Job: to cushion the heel of a robot's battery cradle, which strikes the floor first in a backward fall.

- The heel is a 1.5 mm aluminium floor that turns up into a lip, 30 mm wide. Datum: the lip's outer face, x forward, and the floor's underside, z up.
- The lip's top edge is at z = 7 mm. The bend's outer radius is 3 mm.
- The floor of the room meets the heel squarely from behind or at a slant of 22°, from behind and below, with 300 N.
- The metal edge must never touch the ground.
- The cushion is glued on; a scraping fall must not peel it off.
- The cushion may be made up of several like pieces side by side. Three such pieces a robot make 15 a year.

The blow comes from behind or from behind and below, so the cushion wraps round the corner as an L. It is 8 mm thick behind the lip and 6 mm under the floor.

A moulded block would need a tool. The section is the same across the whole width, so I laser cut it from 10 mm rubber sheet. Three slices side by side make up the 30 mm.

The inside follows the bend with a 3 mm radius, so the rubber rests on metal all the way round. The outer lower corner has a radius of 6 mm, which suits a slanting floor. The top ends 1.5 mm above the lip's edge and keeps that edge off the ground.

The lower leg runs 11 mm forward under the floor. That adds glue area across the direction of scraping. On the lip's 30 × 7 mm, 300 N is about 1.4 MPa.

The model, in CadQuery:

```python
"""Bumper: one slice, drawn lying on its side, with x forward, y up and z across the heel.

The brief's datum, the lip's outer face and the floor's underside, lies at x = -86, y = -1.5."""

import cadquery as cq

THIN = 1.5
CHEST_FRONT = 34
BATTERY = (105, 34, 25)
BATTERY_PAD = 2
BATTERY_X = CHEST_FRONT - THIN - BATTERY_PAD - BATTERY[0] / 2
CUSHION, CUSHION_TOP = 10, 7  # foam block inside the lip: its length, and its top above the floor's upper face; the battery is lifted over it, and the bumper ends level with it
CRADLE_BACK = BATTERY_X - BATTERY[0] / 2 - CUSHION
BUMPER, BUMPER_T, BUMPER_UNDER, BUMPER_LEG = 8, 10, 6, 11  # three slices of rubber side by side on the cradle's heel


def upright(x, y):
    """Selects the edge along z that stands at (x, y)."""
    return cq.selectors.NearestToPointSelector((x, y, BUMPER_T / 2))


lip = CRADLE_BACK - THIN
bumper = (
    cq.Workplane("XY")
    .polyline([
        (lip - BUMPER, -THIN - BUMPER_UNDER),
        (lip + BUMPER_LEG, -THIN - BUMPER_UNDER),
        (lip + BUMPER_LEG, -THIN),
        (lip, -THIN),
        (lip, CUSHION_TOP),
        (lip - BUMPER, CUSHION_TOP),
    ])
    .close()
    .extrude(BUMPER_T)
    .edges("|Z").edges(upright(lip - BUMPER, -THIN - BUMPER_UNDER)).fillet(BUMPER_UNDER)
    .edges("|Z").edges(upright(lip - BUMPER, CUSHION_TOP)).fillet(2)
    .edges("|Z").edges(upright(lip, -THIN)).fillet(2 * THIN)
)

result = bumper
```
